People work beside this robot arm, and the right side of its forearm needs a smooth, coloured cover that seals to IP67 on a soft foam gasket, 1.5 mm thick when free and best squeezed to 1 mm. The seat is 98 mm wide at its straight root and narrows to a 43.5 mm radius centred 240 mm along; from the root's middle, M3 threads 5.8 mm deep lie at x = 7, y = ±42; x = 124, y = ±40; x = 240, y = ±37.5; and x = 277.5, y = 0. A rotary connector 30 mm across at x = 240, with a 12 mm wide socket and plug reaching back to x = 200, stands 3 mm out of the seat, the cover may stand out 8 mm at most, and 800 a year are wanted.

The cover is shallow, 5.5 mm in all, and must press foam between screws 117 mm apart. A plain plastic would bow there, so it is moulded in PBT with 30 % glass, in colour, with 2 mm walls.

Round its border it is 4 mm high, which puts the inside 3 mm above the seat, exactly where the connector ends. A panel raised by a further 1.5 mm runs along the middle and clears it. The cover then stands 6.5 mm out of the seat.

Seven bosses have 4.4 mm holes for pressed-in 4.5 mm brass sleeves. These reach 1 mm below the rim, so the screws tighten on metal and the foam gets its set squeeze. The floors under the heads are only 2 mm, so the heads stand 1 mm above the border, but still below the panel's top.

The bevel and the drafted wells release from the mould. A 1.5 mm radius inside joins wall and roof, and the gate is at the root's rim.

The model, in FreeCAD:

```python
"""Right forearm cover. It stands on its rim at z = 0, 1 mm above the seat, with its outside up. The root is at x = 95, so every x here is 95 more than one measured from the root."""

import math
import FreeCAD as App
import Part
from FreeCAD import Vector


def polar(r, angle, centre=(0, 0)):
    return centre[0] + r * math.cos(math.radians(angle)), centre[1] + r * math.sin(math.radians(angle))


def grid(us, vs):
    return [(u, v) for u in us for v in vs]


FOREARM = 335
J5_AT = (FOREARM, 0)
DRAFT = 1
GASKET_GAP = 1
LIMITER, KNURL = {3: (3.2, 4.5), 4: (4.3, 6)}, 0.1  # the brass sleeves that the cover screws tighten on: bore and outside
SINK = {3: 6, 4: 8, 5: 9.5, 6: 11, 8: 14}
CROWN = [(0, 0), (0.2, 0.05), (0.4, 0.18), (0.6, 0.39), (0.8, 0.66), (1, 1)]  # the covers' bevel: height, and how far it has drawn in
COVER_ROOT = 1.5  # inside the thin covers, between wall and roof
GATE_WIDTH, GATE_SHARE, GATE_SCAR = 6, 0.6, 0.2  # a cover's gate: its depth as a share of the wall, and how far its stub stands out
FOREARM_ROOT = 95
ROOT_HALF = 49
TIP_R = 43.5
FOREARM_SEAMS = (-40, 42)
FOREARM_SIDES = (-46.5, 54)
FOREARM_SCREWS = [*grid((102,), (-42, 42)), *grid((219,), (-40, 40)), *grid((FOREARM,), (-37.5, 37.5)), (FOREARM + 37.5, 0)]
FOREARM_PANEL, PANEL_RISE, FOREARM_COVER_WALL, FOREARM_SEATS = ((157, 0, 30), (*J5_AT, 29)), 1.5, 2, (2, 4)


def oblong(centre, length, width, z):
    corners = [Vector(centre[0] + u * length / 2, centre[1] + v * width / 2, z) for u, v in ((-1, -1), (1, -1), (1, 1), (-1, 1))]
    return Part.makePolygon(corners + corners[:1])


def lozenge(circles, z, inset=0):
    """The outline of a band round two circles."""
    (p, r), (q, s) = ((Vector(x, y, z), radius - inset) for x, y, radius in circles)
    length = (q - p).Length
    along, lean = (q - p) * (1 / length), (r - s) / length
    left, right = (along * lean + Vector(-along.y, along.x, 0) * (way * math.sqrt(1 - lean**2)) for way in (1, -1))
    return Part.Wire([
        Part.Arc(p + left * r, p - along * r, p + right * r).toShape(),
        Part.LineSegment(p + right * r, q + right * s).toShape(),
        Part.Arc(q + right * s, q + along * s, q + left * s).toShape(),
        Part.LineSegment(q + left * s, p + left * r).toShape(),
    ])


def lean(length, angle=DRAFT):
    return length * math.tan(math.radians(angle))


def tongue(z, inset=0, root=FOREARM_ROOT):
    """The forearm's side outline."""
    narrowing = math.degrees(math.atan2(ROOT_HALF - TIP_R, FOREARM - FOREARM_ROOT))
    upper, tip, lower = (Vector(*polar(TIP_R - inset, angle, J5_AT), z) for angle in (90 - narrowing, 0, narrowing - 90))
    half = upper.y + lean(upper.x - root, narrowing)
    left, right = Vector(root, half, z), Vector(root, -half, z)
    return Part.Wire([
        Part.LineSegment(left, right).toShape(),
        Part.LineSegment(right, lower).toShape(),
        Part.Arc(lower, tip, upper).toShape(),
        Part.LineSegment(upper, left).toShape(),
    ])


def gate(root, wall, reach):
    """From the middle of the wall to `reach` outside the rim."""
    centre, length, depth = (root - (reach - wall / 2) / 2, 0), reach + wall / 2, GATE_SHARE * wall
    return Part.makeLoft([
        oblong(centre, length, GATE_WIDTH, 0),
        oblong(centre, length - 2 * lean(depth), GATE_WIDTH - 2 * lean(depth), depth),
    ], True, True)


def moulding(outside, inside, spots, m, seat, height):
    well, hole = SINK[m] / 2 + 0.2, (LIMITER[m][1] - KNURL) / 2
    boss = well + 1.8 + lean(height)
    bosses = [Part.makeCone(boss - lean(height + 1), boss, height + 1, Vector(*spot, -1)) for spot in spots]
    room = max(inside.cut(bosses).Solids, key=lambda solid: solid.Volume)
    wells = []
    for spot in spots:
        wells.append(Part.makeCylinder(hole, seat, Vector(*spot, 0)))
        wells.append(Part.makeCone(well, well + lean(height), height + 1 - seat, Vector(*spot, seat)))
    return outside.cut([room, *wells]).removeSplitter()


def forearm_cover(side):
    height = abs(FOREARM_SIDES[side] - FOREARM_SEAMS[side]) - GASKET_GAP
    land = height - PANEL_RISE

    def shell(wall):
        sections = [tongue((land - wall) * rise, wall + 0.6 * (land - wall) * drawn, FOREARM_ROOT + wall + 0.25 * land * rise) for rise, drawn in CROWN]
        body = Part.makeLoft(sections, True, False, False, 8)
        if wall:
            top = max(body.Faces, key=lambda face: face.CenterOfMass.z)
            body = body.makeFillet(COVER_ROOT, top.Edges)
        panel = Part.makeLoft([
            lozenge(FOREARM_PANEL, land - wall, 0.6 * wall),
            lozenge(FOREARM_PANEL, height - wall, 0.6 * wall + lean(PANEL_RISE, 65)),
        ], True, True)
        return body.fuse(panel).removeSplitter()

    outside = shell(0).fuse(gate(FOREARM_ROOT, FOREARM_COVER_WALL, GATE_SCAR)).removeSplitter()
    return moulding(outside, shell(FOREARM_COVER_WALL), FOREARM_SCREWS, 3, FOREARM_SEATS[side], height)


result = forearm_cover(0)
Part.show(result)
```
